Two sprung arms carry the drive wheels of an indoor robot, and both swing on one cross shaft. Please design that shaft; we need 150 a year. Measure from its middle.

- Two fixed posts, each 15 mm wide and bored 12 mm, are centred at ±94.3 mm. An M4 set screw in each, both on the same side, must keep the shaft from turning or sliding.
- Each arm runs on two plain plastic bushes of 12 mm bore. Their outer flange faces lie 102 and 132 mm out.
- A 1 mm steel washer lies on the outer flange and must be held there against 131 N outward.

The arms swing about 9° in all. In a sideways skid the shaft is bent by 30 N m at a post's outer face. It works in dry dust. A cover leaves room to 160 mm each side.

The bores set the diameter, so the skid decides the steel. Ground to 11.95 mm, the shaft has a section modulus of π × 11.95³/32 = 168 mm³, so 30 N m gives 180 MPa. Quenched and tempered 42CrMo4 yields at several times that, and it resists denting under the set screws.

The bar is faced and grooved at both ends, then ground along its length, because the plastic bushes run directly on it with 0.05 mm of clearance. The flats are milled in one set-up, so that both posts stand parallel. Each is 8 mm long, lies 5 mm from the axis and is centred in its post, clear of the highest bending at the post's face.

Standard 12 mm circlips hold the washers. Their grooves, 11.5 mm in diameter and 1.1 mm wide, start 132.9 mm out, beyond the bushes, where there is no bending left to weaken. Another 2 mm of shaft backs each groove, which makes it 272 mm long. The ends are chamfered 0.5 mm to enter the bushes.

The model, in CadQuery:

```python
"""Pivot shaft. It stands still in both posts, and the arms turn on its ends."""

import cadquery as cq

SIDES = (-1, 1)
SWING_X = 117
SWING_W = 28
PIVOT_D, PIVOT_PLAY = 12, 0.2  # the shaft, and each arm's end play on it
PIVOT_FLAT = 5
FLAT_L = 8
BUSH_FLANGE_T = 1
THRUST_T = 1
THRUST_X = SWING_X + SWING_W / 2 + BUSH_FLANGE_T
PIVOT_GROOVE, PIVOT_CLIP_T, PIVOT_CLIP_X, PIVOT_END = (11.5, 1.1), 1, THRUST_X + THRUST_T, 2  # DIN 471, 12 x 1, and the shaft's end beyond it
PIVOT_FIT, PIVOT_L = PIVOT_D - 0.05, 2 * (PIVOT_CLIP_X + PIVOT_CLIP_T + PIVOT_END)
PIVOT_POST = (15, 20)
PIVOT_POST_X = SWING_X - SWING_W / 2 - BUSH_FLANGE_T - PIVOT_PLAY - PIVOT_POST[0] / 2

END_CHAMFER = 0.5


def ring(outer, inner, height):
    return cq.Workplane("XY").circle(outer / 2).circle(inner / 2).extrude(height)


shaft = (
    cq.Workplane("XY")
    .circle(PIVOT_FIT / 2)
    .extrude(PIVOT_L / 2, both=True)
    .edges("%CIRCLE and (<Z or >Z)")
    .chamfer(END_CHAMFER)
)

groove = ring(PIVOT_D + 1, *PIVOT_GROOVE).translate((0, 0, PIVOT_L / 2 - PIVOT_END - PIVOT_GROOVE[1]))
shaft = shaft.cut(groove).cut(groove.mirror("XY"))

flat = cq.Workplane("XY").box(PIVOT_D, PIVOT_D, FLAT_L, centered=(True, False, True))
for side in SIDES:
    shaft = shaft.cut(flat.translate((0, PIVOT_FLAT, side * PIVOT_POST_X)))

result = shaft
```
